Your part is the driven length of a drone's right aileron. Measure from the hinge line, with x from the aircraft's middle.

It runs from x = 760, where it is glued to the inner length by a solid wedge-shaped spigot 10 long and 1.1 inside the outer surface, to the wing tip's face at x = 1,130. The wing's round hollow has a radius of 5.9 at x = 760 and 4.8 at the tip. The trailing edge lies 37 behind and 3.8 below the hinge at x = 760, and 28 behind and 2.6 below at the tip.

A 2 mm wire is the hinge. Wing supports, 6 wide and 3.1 in radius, hold it at x = 835 and 1,000. The one at 835 must locate the surface along the span; the other must leave about 1 mm each way for growth.

A 2 mm thick metal horn at x = 812 is pushed in from below and glued. Its top is 2.8 above the hinge and, from 3 behind it, slopes to 1.5 below at 20 behind. The pushrod pulls it with up to 56 N, 16 below the hinge. Travel is 22 degrees up, 28 down.

40 a year, outdoors.

The pushrod's 56 N at 16 mm is 0.9 N m, and it enters at one thin plate. So the surface is hollow PA12 with a 0.9 mm skin, and solid where the horn sits: a 6 mm rib at x = 812 with a 2.4 mm slot, open below, that follows the horn's top edge and leaves 0.2 mm a side for glue.

The notch at x = 835, next to the horn, is 6.6 wide. With 0.3 mm each side it locates the surface close to the linkage. The one at x = 1,000 is 8.4 wide, for 1.2 mm of growth each way. Ribs of 2 mm flank both.

The inner end is left open as the socket for the spigot; the outer end stops at x = 1,128.5, clear of the tip. The nose runs 0.6 mm inside the wing's hollow, and the wire's hole is 2.4 mm. Powder leaves by the open end, through a slot in the ribs.

CAD program (FreeCAD, mm):

```python
"""Right outer aileron."""

import math
import FreeCAD as App
import Part
from FreeCAD import Vector

SPAN = 2500
GLUE = 0.4  # bond line, on a diameter
GAP = 0.3  # room round what drops into a printed piece
ROOT_CHORD, TAPER = 255, 0.062
ROOT_NOSE, SWEEP = 80, 0.036
WING_THICK, WING_CAMBER, INCIDENCE = 0.12, 0.02, 2.5
END_RIB = 2
TRAILING_EDGE = 1.2
PANEL_JOINT = 760  # panel and aileron are bonded from two lengths that fit the printer
TIP_ROOT = SPAN / 2 - 120
AILERON_Y = -118
AILERON_Z = -6.6
AILERON_LUGS = (670, 835, 1000)
AILERON_HORN_X = 812
FLAP_SKIN = 0.9
FLAP_GAP = 1.5
LUG_WIDTH = 6
LUG_R = 3.1
LUG_PLAY = 1.2
WIRE_HOLE = 2.4
ARM, ARM_THICK = 16, 2  # servo arm and horn are alike, so the surface turns as far as the servo
HORN_OUTLINE = [(3, 2.8), (3, -ARM - 3), (-2.5, -ARM - 3), (-20, -4.5), (-20, -1.5), (-3, 2.8)]


def block(x0, x1, y0, y1, z0, z1):
    return Part.makeBox(x1 - x0, y1 - y0, z1 - z0, Vector(x0, y0, z0))


def spanwise(d, x0, x1, y=0, z=0):
    return Part.makeCylinder(d / 2, x1 - x0, Vector(x0, y, z), Vector(1, 0, 0))


def slotted(length, height, x0, x1, y, z=0):
    """An opening with round ends through the ribs."""
    r = height / 2
    half = length / 2 - r
    a, b = Vector(x0, y - half, z - r), Vector(x0, y + half, z - r)
    c, d = Vector(x0, y + half, z + r), Vector(x0, y - half, z + r)
    outline = Part.Wire([
        Part.LineSegment(a, b).toShape(),
        Part.Arc(b, Vector(x0, y + length / 2, z), c).toShape(),
        Part.LineSegment(c, d).toShape(),
        Part.Arc(d, Vector(x0, y - length / 2, z), a).toShape(),
    ])
    return Part.Face(outline).extrude(Vector(x1 - x0, 0, 0))


def half_thickness(u, chord, thick):
    """NACA four-digit thickness at u behind the nose, with a blunt trailing edge."""
    f = u / chord
    return 5 * thick * chord * (0.2969 * math.sqrt(f) - 0.126 * f - 0.3516 * f ** 2 + 0.2843 * f ** 3 - 0.1036 * f ** 4) + f * TRAILING_EDGE / 2


def camber(u, chord, share=WING_CAMBER):
    f = u / chord
    return share * chord * (1 - ((f - 0.4) / (0.4 if f < 0.4 else 0.6)) ** 2)


def wing_nose(x):
    return ROOT_NOSE - SWEEP * x


def wing_chord(x):
    return ROOT_CHORD - TAPER * x


def wing_middle(x, y):
    """Height of the wing's mean line."""
    return camber(wing_nose(x) - y, wing_chord(x)) - camber(wing_nose(x), wing_chord(x)) + y * math.tan(math.radians(INCIDENCE))


def wing_half(x, y):
    return half_thickness(wing_nose(x) - y, wing_chord(x), WING_THICK)


def flap_body(ends, inset=0):
    """A control surface about its hinge line: a round nose and flat flanks. ends: x, nose radius, y and z of the trailing edge."""
    sections = []
    for x, r, y, z in ends:
        share = (r - inset - TRAILING_EDGE / 2) / (r - TRAILING_EDGE / 2)
        top, bottom = Vector(x, 0, r - inset), Vector(x, 0, inset - r)
        rear = [Vector(x, y * share, z * share + way * TRAILING_EDGE / 2) for way in (-1, 1)]
        points = [bottom, *rear, top]
        nose = Part.Arc(top, Vector(x, r - inset, 0), bottom).toShape()
        sections.append(Part.Wire([nose] + [Part.LineSegment(a, b).toShape() for a, b in zip(points, points[1:])]))
    return Part.makeLoft(sections, True, True)


def aileron_ends(*xs):
    return [(x, wing_half(x, AILERON_Y), wing_nose(x) - wing_chord(x) - AILERON_Y, wing_middle(x, wing_nose(x) - wing_chord(x)) - AILERON_Z) for x in xs]


def flap(ends, x0, x1, lugs, horn_x):
    """A hollow control surface about its hinge wire, with ribs at the hinge lugs and at the slot for its horn."""
    notches = [(x, LUG_WIDTH / 2 + (GAP if x == lugs[0] else LUG_PLAY)) for x in lugs]
    ribs = sorted([(x, half + END_RIB) for x, half in notches] + [(horn_x, 3)])
    edges = [x0 - 1, *(x + way * half for x, half in ribs for way in (-1, 1)), x1 - END_RIB]
    body = flap_body(ends(x0, x1))
    for a, b in zip(edges[::2], edges[1::2]):
        body = body.cut(flap_body(ends(a, b), FLAP_SKIN))
    for x, half in notches:
        body = body.cut(block(x - half, x + half, -LUG_R - 1, 10, -10, 10))
    body = body.cut(spanwise(WIRE_HOLE, x0 - 1, x1 + 1))
    _, _, rear_y, rear_z = ends(x1)[0]
    body = body.cut(slotted(6, 4, x0 - 1, x1 - END_RIB - 1, -8, rear_z / rear_y * -8))  # lets the powder out

    width = ARM_THICK + GLUE
    outline = [(8, HORN_OUTLINE[0][1]), (8, -12), (HORN_OUTLINE[4][0] - GLUE, -12), (HORN_OUTLINE[4][0] - GLUE, HORN_OUTLINE[4][1]), *HORN_OUTLINE[4:]]
    points = [Vector(horn_x - width / 2, y, z) for y, z in outline]
    slot = Part.Face(Part.makePolygon(points + points[:1])).extrude(Vector(width, 0, 0))
    return body.cut(slot)


def make_right_outer_aileron():
    return flap(aileron_ends, PANEL_JOINT, TIP_ROOT - FLAP_GAP, AILERON_LUGS[1:], AILERON_HORN_X)


result = make_right_outer_aileron()
Part.show(result)
```
